- Lets air out of an incubator's water tank during filling, at up to 5 L/min, and lets the water expand as it warms.
- Starts upright on the tank top, over an 8 mm hole, in a welded collar with a 10 mm bore, 8 mm high.
- Leaves level through the cabinet's front sheet: axis 36.8 mm above the tank top, sheet face 60 mm ahead of the hole, no sideways offset.
- The sheet has a rubber grommet for 10 mm tube, whose flange stands 2 mm proud.
- The closed door stands 12 mm in front of the sheet and must not block the mouth.
- Warm, damp air; no pressure. 3,000 a year.

The ends lie at right angles in one plane, so a single 90° bend joins them. Collar and grommet both call for 10 mm outside.

I use 304 tube with a 1 mm wall, which welds to the collar and leaves an 8 mm bore to match the hole. At 5 L/min the air moves at 1.7 m/s, which builds almost no pressure in the tank.

The bend has a 20 mm centreline radius, twice the diameter. It leaves 16.8 mm straight at the tank end. The collar takes 8 mm of that, and the rest keeps the weld clear of the bend. The level leg has 48 mm straight, enough to pass the grommet.

The mouth stands 8 mm in front of the sheet. That is 6 mm beyond the grommet's flange, with 4 mm of air left before the closed door.

The part in CadQuery (millimetres):

```python
"""Vent pipe.

The origin is the centre of the mouth, 8 mm in front of the sheet; y points to the rear, z up.
VENT gives y and z of the mouth, then of the tank end: y from the sheet's face, z from the floor.
"""

import cadquery as cq

SHEET = 1.2
ROOM_H = 681
ROOM_Z = 452.5
LINER = 1
WATER = 27
TANK_H = ROOM_H + 2 * (LINER + WATER + SHEET)
TANK_Z1 = ROOM_Z + TANK_H / 2
PIPE_D = 10
PIPE_BEND = 20
VENT = (-8, 859, 60, TANK_Z1)


def pipe(y0, z0, y1, z1):
    path = (
        cq.Workplane("YZ")
        .moveTo(0, 0)
        .lineTo(y1 - y0 - PIPE_BEND, 0)
        .tangentArcPoint((y1 - y0, -PIPE_BEND), relative=False)
        .lineTo(y1 - y0, z1 - z0)
    )
    return (
        cq.Workplane("XZ")
        .circle(PIPE_D / 2)
        .circle(PIPE_D / 2 - 1)
        .sweep(path)
    )


result = pipe(*VENT)
```
